Between a crosscut saw and the guide of its length stop, 200 mm of table has nothing behind the stock. This part closes that gap as a fence. Take x from the table's saw end and z from its top. The part's front bears on a flat spacer that reaches from z −125 to 0 and whose rear lies in the plane of the guide's face. M8 screws sit at x 12.5, 32 and 187.5, each at z −26 and −100; those at x 12.5 also join the saw. The guide starts at x 200 and its top is at z 103. Operators push stock against the fence with up to 200 N, in wood dust. 150 are needed a year.

Because the spacer's rear already lies in the guide's plane, a plain flat plate gives a continuous fence line with no machining. It is laser-cut from 4 mm S235 and powder coated.

The plate stands 160 mm above the table beside the saw and slopes down to 100 mm at the guide, just under the guide's top. It is 199 mm long, which leaves a 1 mm gap to the guide. Six 9 mm holes take the M8 screws.

A 200 N push at the very top bends it most at the upper screws, 186 mm below: 200 × 186 / (172 × 4² / 6) = 81 MPa. The top also springs back 2 to 3 mm. At half its height above the table the movement is well under 1 mm, so low stock is held much more firmly than stock touching only the top edge.

The model, in build123d:

```python
"""Fence plate, drawn lying flat: x runs from the table's saw end, y up from the table's top, and z from the plate's rear to its front."""

from build123d import *

X, Y, Z = Vector(1, 0, 0), Vector(0, 1, 0), Vector(0, 0, 1)
CLEAR = {3: 3.4, 4: 4.5, 5: 5.5, 6: 6.6, 8: 9, 10: 11, 12: 13.5}
TABLE_D = 125
END_L = 200
ROW_HIGH, ROW_LOW = -26, -100
SEAM_HOLE = 12.5
SPARE_HOLE = 32
FENCE_H, FENCE_FLAT, FENCE_T = 160, 87, 4
FENCE_HOLES = [(x, z, 0) for x in (SEAM_HOLE, SPARE_HOLE, END_L - SEAM_HOLE) for z in (ROW_HIGH, ROW_LOW)]
GUIDE_H = 100
GUIDE_GAP = 3


def pierce(points, d, way, length, slot=0, along=X):
    """Laser-cut holes, or slots whose centres are `slot` apart, from these points along `way`."""
    with BuildSketch(*(Plane(point, along if abs(way.dot(along)) < 0.9 else Y, way) for point in points)) as cut:
        SlotCenterToCenter(slot, d) if slot else Circle(d / 2)
    extrude(cut.sketch, length, dir=way, mode=Mode.SUBTRACT)


def outline(points, r=0):
    """A polygon with rounded corners; a third value gives a corner its own radius."""
    face = Face(Wire.make_polygon([p[:2] for p in points]))
    for p in points:
        if radius := p[2] if len(p) > 2 else r:
            face = face.fillet_2d(radius, [face.vertices().sort_by_distance((*p[:2], 0))[0]])
    return face if face.normal_at().Z > 0 else -face


with BuildPart() as part:
    corners = [(0, -TABLE_D), (END_L - 1, -TABLE_D), (END_L - 1, GUIDE_GAP + GUIDE_H - 3), (FENCE_FLAT, FENCE_H, 30), (0, FENCE_H)]
    extrude(outline(corners, 3), FENCE_T)
    pierce(FENCE_HOLES, CLEAR[8], Z, FENCE_T)

result = part.part
```
